An air cylinder tilts a tool by pushing a lever with up to 8.6 kN, and pulls it back. The rod ends in a flat bar, 65 x 40 mm, whose end face stands 30 mm from the lever pin's axis. The wanted piece is welded to that face and holds a spherical plain bearing, 35 mm outside, with a 12 mm wide outer ring and a 16 mm wide ball on a 20 mm pin. Two bosses, 20 mm apart, stand beside the ball; the piece must swing and lean between them without rubbing. Output is 40 a year.

An eye in line with the rod keeps the force central. It is a flat plate of S355, 12 mm thick like the bearing's outer ring, so the ring is held over its full width. Between the bosses that leaves 4 mm each side for leaning.

The outline is a 30 mm radius round the pin, continued by a straight 60 mm wide foot up to the bar. That leaves 12.5 mm of steel each side of the bore: even if the rod pulled with the full 8.6 kN, 300 mm² would see only 29 MPa. The foot is 2.5 mm narrower than the bar at each end, and the bar's 40 mm thickness leaves a ledge along both long sides for the weld.

The plate is laser-cut. Its seat is reamed after welding, 0.02 mm under the bearing's 35 mm, since heat so close to the bore would spoil a finished fit. A chamfer leads the bearing in.

CAD program (CadQuery, mm):

```python
"""Rod eye. Origin at the pin; the bearing's seat is an M7 fit."""

import cadquery as cq

CUP_FIT = 0.04
MOUTH = 0.5
# ISO 12240-1, GE 20 C: 8.6 kN at 7 bar, against 31 kN dynamic
TILT_BALL_OD = 35
TILT_BALL_RING_W = 12
ROD_EYE_R = 30  # under the shank; its spherical bearing keeps bending out of the piston rod

BALL_SEAT = TILT_BALL_OD - CUP_FIT / 2


def pin_hole(d, thickness):
    """A reamed hole through a plate on z = 0, with a lead-in where the pin enters."""
    r = d / 2
    return (
        cq.Workplane("XZ")
        .polyline([(0, 0), (r, 0), (r, thickness - MOUTH), (r + MOUTH, thickness), (0, thickness)])
        .close()
        .revolve(360, (0, 0, 0), (0, 1, 0))
    )


eye = (
    cq.Workplane("XY")
    .moveTo(-ROD_EYE_R, 0)
    .threePointArc((0, -ROD_EYE_R), (ROD_EYE_R, 0))
    .lineTo(ROD_EYE_R, ROD_EYE_R)
    .lineTo(-ROD_EYE_R, ROD_EYE_R)
    .close()
    .extrude(TILT_BALL_RING_W)
    .cut(pin_hole(BALL_SEAT, TILT_BALL_RING_W))
)

result = eye
```
